- The tip of a hollow pallet fork; it finds the way into the pallet and holds a sensor that looks ahead.
- Datum: the end faces of the fork's two side bars, x = 0, with x toward the tip. The bars are 20 mm thick and 185 mm apart over their outsides.
- A 6 mm top sheet runs on over the tip and is cut to the tip's outline.
- The pallet's opening is 227 mm wide. Its far side lies at x = 192, and the fork must end before that.
- The sensor has an M12 x 1 barrel and is 27 mm long in all, of which the last 4 mm are a 15 mm wide rear end. It is fitted from inside the fork, and its lens must be protected.
- Load: about 0.8 kN of the pallet's weight, and bumps against its blocks at creeping speed.
- Two forks on each truck make 400 a year.

The tip meets pallets every day, so I make it solid: S355 plate, 25 mm thick, cut on the laser and welded to the top sheet, against the ends of the bars.

In 130 mm it narrows from 185 to 70 mm, with 20 mm radii at the corners. The fork can thus start more than 50 mm off line and still slide in. It ends 62 mm short of the pallet's far side.

Inside, the plate is cut out to a V whose legs start 20 mm thick, in line with the bars. This leaves a path for the sensor and its lead, and bumps go straight into the bars.

The front wall is 25 mm thick for the sensor's sake. An M12 x 1 thread through it takes the barrel from behind, up to its wide rear end, and the lens stays about 2 mm inside the steel.

The model, in build123d:

```python
"""Fork nose. The tip points toward -x: the bars end at x = -1060, which is the brief's x = 0, and the tip ends at x = -1190. z = 0 is the middle of the plate."""

from build123d import *

def about_u(half):
    """A half outline, closed by its mirror image in the sketch's first axis."""
    return half + [(p[0], -p[1], *p[2:]) for p in reversed(half) if p[1]]


FORK_L = 1190
FORK_W = 185
FORK_BAR = 20
FORK_TAPER = 130
TIP_W = 70
TIP_T = 25
TIP_WALL = 25
EYE_D = 12


def at_x(x):
    """Sketch plane of (y, z) that looks toward +x, away from the tip."""
    return Plane.YZ.offset(x)


def profile(plane, corners):
    """A sketch through corners (u, v) or (u, v, radius)."""
    with BuildSketch(plane) as sketch:
        Polygon(*[p[:2] for p in corners], align=None)
        for u, v, radius in [p for p in corners if len(p) > 2 and p[2]]:
            fillet(sketch.vertices().sort_by_distance((u, v, 0))[0], radius)
    return sketch.sketch


def circles(plane, spots, d):
    with BuildSketch(plane) as sketch:
        with Locations(*spots):
            Circle(d / 2)
    return sketch.sketch


def holes(plane, spots, d, depth):
    """Drills the part that is being built, from plane along its normal."""
    extrude(circles(plane, spots, d), amount=depth, mode=Mode.SUBTRACT)


FORK_TIP = [(FORK_TAPER - FORK_L, FORK_W / 2), (-FORK_L, TIP_W / 2, 20)]

end = FORK_TAPER - FORK_L
with BuildPart() as nose:
    extrude(profile(Plane.XY, about_u([(TIP_WALL - FORK_L, 20, 10), (end, FORK_W / 2 - FORK_BAR), *FORK_TIP])), amount=TIP_T / 2, both=True)
    holes(at_x(-FORK_L), [(0, 0)], EYE_D, TIP_WALL)

result = nose.part
```
